Between a servo's output shaft and the potentiometer that reads its angle, this piece must pass on rotation without play while the two axes may be slightly offset. The output ends in a flat tang 1.5 mm thick, 3.6 mm wide and 1.1 mm long, pointing down from a shoulder. The potentiometer's blade, 1.5 mm thick, 3.0 mm wide and 1.1 mm long, points up from its own shoulder 2.6 mm lower, and stands at right angles to the tang. A fixed sleeve of 6.4 mm bore surrounds them. Travel is ±84°, the torque is only the potentiometer's friction, and 30,000 are needed yearly.

Play here becomes an error of the servo: the tang's edges are round, which leaves its flats 3.3 mm wide, and 0.05 mm of looseness on them lets it turn 0.9° each way. So the grooves are 1.45 mm wide, 0.05 mm tight on both blades, and the material has to spring. Acetal does that, slides well and moulds cheaply.

The shape is a disc, 5.4 mm across and 2.4 mm high, with one groove across the top and another at right angles across the bottom. Each can slide along its blade, which takes up an offset in any direction. The disc has 0.5 mm of room all round in the sleeve and 0.2 mm in height between the shoulders.

Both grooves are 1.4 mm deep, so they break into each other in the middle. The blades reach in 1.0 mm from each side and stay 0.4 mm apart. A 0.3 mm lead-in at each mouth lets the jaws open over the blades.

CAD program (build123d, mm):

```python
"""Drive plate. A cross coupling. Its jaws spring shut on the tang and on the blade, so it has no play, and slide along them to take up an offset"""

from build123d import *

TANG_T = 1.5
PLATE_D, PLATE_H, PLATE_GROOVE, PLATE_GRIP = 5.4, 2.4, 1.4, 0.05  # drive plate between the tang and the potentiometer's blade
UP = (Align.CENTER, Align.CENTER, Align.MIN)


def plate_grooves():
    """The drive plate's upper groove, along x, and its lower one, along y."""
    half, lead_in = (TANG_T - PLATE_GRIP) / 2, 0.3
    side = [(half + lead_in, 0), (half, lead_in), (half, PLATE_GROOVE)]
    grooves = []
    for plane in (Plane((0, 0, PLATE_H), x_dir=(0, 1, 0), z_dir=(-1, 0, 0)), Plane.XZ):
        with BuildPart(mode=Mode.PRIVATE) as groove:
            with BuildSketch(plane):
                Polygon(*side, *[(-x, z) for x, z in reversed(side)], align=None)
            extrude(amount=PLATE_D, both=True)
        grooves.append(groove.part)
    return grooves


with BuildPart() as plate:
    Cylinder(PLATE_D / 2, PLATE_H, align=UP)
    add(plate_grooves(), mode=Mode.SUBTRACT)

result = plate.part
```
